- Closes one end of a hydraulic valve's body, carries the solenoid's tube and is the fixed pole that attracts the armature.
- Datum: the body's end face, outward positive.
- Body: M27 x 1.5, threaded to −13.5; a seat of 27.6 mm, 3.5 deep, for an O-ring 24 x 2. A 24 mm washer inside moves out as far as −12.
- A spring 14 mm across, up to 49 N, bears at +10.
- A 5.9 mm push pin runs along the axis.
- A non-magnetic ring, 31 outside and 23 inside, is welded on at 36.5.
- The armature, 22.7 mm, stops on a 0.3 mm shim with its face at 34.3.
- A coil with a 31.3 bore slides over the outside.
- Oil at 210 bar; it must pass as the armature moves. Tightened to 75 N m.
- 40,000 a year.

The part must carry flux, hold pressure and take a weld, so it is turned from 430 stainless, which is magnetic and weldable.

The nose ends at −11, 1 mm clear of the moving washer. Behind the thread a relief of 24.2 mm doubles as the O-ring's groove: the gap to the seat is 1.7, which squeezes the 2 mm cord by 15%. A 15 mm pocket takes the spring and leaves a 4.6 mm wall at the relief.

The pole face is at 34, inside a rim bored to 23 that reaches 36.5. The armature enters this rim during its stroke, which raises the pull early. A 6 mm bore guides the pin, and a 2.5 mm hole beside it lets oil through.

Two flats, 27 across and 14 wide, take the spanner. They lie within the 31 mm outside, so the coil still slides over them.

CAD program (build123d, mm):

```python
"""Pole piece."""

from build123d import *

BODY_L = 97
END_X = BODY_L / 2
SHOULDER_X = 32
TUBE_THREAD = 27
WASHER_T = 1.5
SPRING_L = 25
TUBE_D = 31
TUBE_BORE = 23
NOSE_L, RELIEF_W, RELIEF_D, THREAD_LEAD = 11, 3, 24.2, 1.2
POCKET_D, POCKET_Z = 15, SHOULDER_X + WASHER_T + SPRING_L - END_X
POLE_Z, RIM_H = 34, 2.5  # the armature enters the rim, and pulls hardest, as the metering edges open
FLATS_AF, FLATS_Z, FLATS_W = 27, 18, 14
PIN_BORE = 6
OIL_D = 2.5
OIL_R = 5.8
RING_Z = POLE_Z + RIM_H


def turned(*steps):
    """A round solid about z, through its (diameter, z) corners."""
    with BuildPart() as solid:
        with BuildSketch(Plane.XZ):
            Polygon(*[(d / 2, z) for d, z in steps], align=None)
        revolve(axis=Axis.Z)
    return solid.part


with BuildPart() as pole:
    add(turned((POCKET_D, -NOSE_L), (TUBE_THREAD - 2 * THREAD_LEAD, -NOSE_L), (TUBE_THREAD, THREAD_LEAD - NOSE_L),
               (TUBE_THREAD, -RELIEF_W), (RELIEF_D, -RELIEF_W), (RELIEF_D, 0), (TUBE_D, 0), (TUBE_D, RING_Z),
               (TUBE_BORE, RING_Z), (TUBE_BORE, POLE_Z), (PIN_BORE, POLE_Z), (PIN_BORE, POCKET_Z), (POCKET_D, POCKET_Z)))
    with Locations((OIL_R, 0, POLE_Z)):  # oil hole
        Hole(OIL_D / 2, POLE_Z - POCKET_Z)
    with Locations(*[(0, side * (FLATS_AF + TUBE_D) / 2, FLATS_Z) for side in (-1, 1)]):  # spanner flats
        Box(TUBE_D, TUBE_D, FLATS_W, mode=Mode.SUBTRACT)

result = pole.part
```
